This beam runs fore and aft along the right side of a 67 kg spraying drone, ties its nose and tail boxes together, and carries half the tank, the battery cage and two legs. From its middle, the boxes' plates lie 41.3 mm apart above and below it, with M5 bolts at x ±264 and ±330, 2 mm inboard of its centreline; M5 bolts cross it at mid-height for the legs at x ±176 and ±196, and 12 mm lower for the tank at x -22 and 132; the cage lands on top at x -192.5 and -140.5, the canopies fix outside at x ±255, 13 mm below mid-height, and a 5 mm signal loom enters and leaves inboard at x ±296. Arm beams limit it at x ±350 and the tank 15.7 mm inboard of its centreline; a 3 g landing on one skid bends it by 130 N m, it is hosed down daily, and 300 are needed a year.

The plates fix the height, the loom wants a closed channel, and the bolts want flat faces, so this is a box tube: 25.4 x 41.3 mm with a 1.6 mm wall, in 6061-T6, sawn to 690 mm and drilled in a jig. That leaves 5 mm to the arm beams at each end.

At the cage's fixing holes the section modulus is about 1,970 mm³, so 130 N m gives 66 MPa, well under the 240 MPa yield.

A bolt would crush so thin a tube. Each bolt therefore has an 8.1 mm hole in one wall and a 5.5 mm hole in the other: a spacer slips in through the first and stands on the second. The loom's ports are 25 mm, for rubber grommets. Anodising protects it from the spray.

The model, in build123d:

```python
"""Right rail."""

from collections import namedtuple
from build123d import *

Y = Vector(0, 1, 0)
Z = Vector(0, 0, 1)
UP = (Align.CENTER, Align.CENTER, Align.MIN)
BOTH = (1, -1)
CLEAR = {3: 3.4, 4: 4.5, 5: 5.5, 6: 6.6, 2.9: 3.2, 4.2: 4.5}  # clearance holes
ARM_Z = 565
BEAM_H, BEAM_WALL, BEAM_R = 41.275, 1.6, 2
RAIL_W, RAIL_L, RAIL_Y = 25.4, 690, 141.7
RAIL_BOLTS_X, RAIL_BOLT_Y = (264, 330), RAIL_Y - 2
SPACER_HOLE = 8.1
Grommet = namedtuple("Grommet", "hole bore d flange panel")
RAIL_GROMMET = Grommet(25, 19, 30, 2, 1.5)
RAIL_PORT_X = 296
RAIL_PORT_Z = 567
RIVET_HOLE = 4.9
RivetNut = namedtuple("RivetNut", "hole d length head_d head_t neck_d neck_l depth")
RIVET_NUT = RivetNut(5, 4.9, 12, 8, 0.8, 3.7, 4, 10)  # M3, closed end
CANOPY_SCREW_X = 255
CANOPY_SCREW_Z = 552
TANK_SCREWS_X, TANK_SCREW_Z = (-22, 132), 553
BATTERY_X = -166.5
CAGE_RIVET_X = 26
LEG_X = 186
LEG_BOLT_X = 10
LEG_BOLTS_X = [e * LEG_X + k * LEG_BOLT_X for e in BOTH for k in BOTH]
Drilling = namedtuple("Drilling", "at along d depth tap ream pitch", defaults=(0, 0, 0))


def facing(point, axis=Z):
    return Location(Plane(point, z_dir=axis))


def rod(start, axis, d, length, mode=Mode.ADD, end_d=None):
    with Locations(facing(start, axis)):
        if end_d:
            Cone(d / 2, end_d / 2, length, align=UP, mode=mode)
        else:
            Cylinder(d / 2, length, align=UP, mode=mode)


def drill(holes):
    for hole in holes:
        rod(hole.at, hole.along, hole.tap or hole.ream or hole.d, hole.depth, Mode.SUBTRACT)


def box_tube(width, x0, x1):
    with BuildSketch(Plane.YZ.offset(x0)) as section:
        RectangleRounded(width, BEAM_H, BEAM_R)
        RectangleRounded(width - 2 * BEAM_WALL, BEAM_H - 2 * BEAM_WALL, BEAM_R - BEAM_WALL, mode=Mode.SUBTRACT)
    extrude(section.sketch, x1 - x0)


SPACER_WALLS = (1, SPACER_HOLE), (-1, CLEAR[5])  # a spacer goes in through one wall and stands on the other


def rail_holes(side):
    """The origin is the rail's middle; side is the sign of y on its outer face."""
    out, top = side * RAIL_W / 2, BEAM_H / 2
    return [
        *(Drilling((e * x, side * (RAIL_BOLT_Y - RAIL_Y), k * top), -k * Z, d, 4) for x in RAIL_BOLTS_X for e in BOTH for k, d in SPACER_WALLS),
        *(Drilling((x, -k * out, 0), k * side * Y, d, 4) for x in LEG_BOLTS_X for k, d in SPACER_WALLS),
        *(Drilling((x, k * out, TANK_SCREW_Z - ARM_Z), -k * side * Y, d, 4) for x in TANK_SCREWS_X for k, d in SPACER_WALLS),
        *(Drilling((e * CANOPY_SCREW_X, out, CANOPY_SCREW_Z - ARM_Z), -side * Y, RIVET_NUT.hole, 4) for e in BOTH),
        *(Drilling((BATTERY_X + k * CAGE_RIVET_X, 0, top), -Z, RIVET_HOLE, 4) for k in BOTH),
        *(Drilling((e * RAIL_PORT_X, -out, RAIL_PORT_Z - ARM_Z), side * Y, RAIL_GROMMET.hole, 4) for e in BOTH),
    ]


side = -1

with BuildPart() as part:
    box_tube(RAIL_W, -RAIL_L / 2, RAIL_L / 2)
    drill(rail_holes(side))

result = part.part
```
